A telescope's focusing tube, smooth plastic and 38 mm in diameter, slides 55 mm in a moulded sleeve. It has 0.2 mm of play between its lands, enough to let the picture jump. Please design a lining that takes up this play from one side and makes the motion feel smooth.

It goes on a flat strip inside the sleeve. From the sleeve's rear end, the strip is 52 mm long. It is 5 mm wide at the rear and 4.1 mm at the front. The gap between strip and tube is 1.0 mm at the rear and 1.45 mm at the front, because of the mould's draft.

It must not scratch, shed grease near the lenses or stiffen in frost at -10 °C. We build 30,000 telescopes a year, with one lining in each.

Felt fits all of this: it is soft, works dry and stays springy in the cold. A moulded plastic shoe would need a spring behind it to follow a gap that changes by almost half a millimetre.

The sheet is 1.5 mm thick. With the tube centred, it would be squeezed by 0.5 mm at the rear, where the tube's free end hangs out and play shows most, and by just under 0.1 mm at the front. But the felt pushes the tube across its play, about 0.1 mm off centre. That leaves a squeeze of about 0.4 mm at the rear, which fades to nothing some 45 mm from the sleeve's rear end. The last few millimetres of felt don't touch the tube; the rest still presses it to one side.

The strip is 48 x 4 mm, so it stays inside the land over its whole length, even at the narrow front end. Small corner radii of 0.5 mm make the corners less likely to lift. A steel-rule die cuts it, and it is glued in.

The model, in CadQuery:

```python
"""Glide pad.

The origin is the middle of the glued face, 25 mm from the sleeve's rear end;
x runs forward along the sleeve, z toward the tube.
"""

import cadquery as cq

GLIDE_T = 1.5

result = (
    cq.Workplane("XY")
    .rect(48, 4)
    .extrude(GLIDE_T)
    .edges("|Z")
    .fillet(0.5)
)
```
